Inside a drone's battery case the metal shell of a charging socket sits only 0.2 mm from the end of a soft lithium pouch cell. Vibration could rub the pouch through and short it. Design the protection between them.

Take the middle of the cell's end face as datum, x to the right, z up. The face is 19 wide and 9 high. The socket covers x 5.7 to 10.7 and z −3.55 to 3.95. The cell's right-hand tab leaves the face at x 2.2, z 2.6, is about 0.9 wide and must stay free. The case wall is at x 10.0. The cell is prepared on the bench before it goes into the case. Up to 60 °C is possible while charging. We build 200,000 packs a year.

With 0.2 mm available, only a film fits. PET is tough, insulates and stands 60 °C. At 0.125 mm it leaves 0.075 mm to the socket. It is self-adhesive and goes on the cell at the bench, so it cannot shift when the cell is put in the case.

The piece is 6.4 × 9.0 mm. Its height is that of the cell's end, which covers the socket with at least 0.5 mm above and below. Its inner edge lies at x 3.35, more than 2 mm inside the socket's edge but 0.7 mm clear of the tab. Its outer edge passes the cell's side by 0.25 mm, so the pouch's corner is covered too, and stops short of the case wall.

A steel-rule die cuts it from the roll, with 0.5 mm corners that are less likely to lift.

The model, in build123d:

```python
"""Cell guard. A film on the cell's end, between its pouch and the charging socket.

Drawn flat about its own centre, which lies at x 6.55, z 0 on the cell's end. Here y points up the cell's end, and z = 0 is the side that sticks to it.
"""

from build123d import *

CELL_GUARD = (6.4, 9.0)
CELL_GUARD_T = 0.125


def polygon(points):
    return Face(Wire.make_polygon([(x, y, 0) for x, y in points]))


def oblong(xs, ys):
    (x0, x1), (y0, y1) = sorted(xs), sorted(ys)
    return [(x0, y0), (x1, y0), (x1, y1), (x0, y1)]


def about(centre, size):
    return (centre - size / 2, centre + size / 2)


def rounded(size, radius, at=(0, 0), z=0):
    face = polygon(oblong(about(at[0], size[0]), about(at[1], size[1])))
    return face.fillet_2d(radius, face.vertices()).moved(Pos(0, 0, z))


size = CELL_GUARD
radius = 0.5
thickness = CELL_GUARD_T

with BuildPart() as cut:
    extrude(rounded(size, radius), thickness, dir=(0, 0, 1))

result = cut.part
```
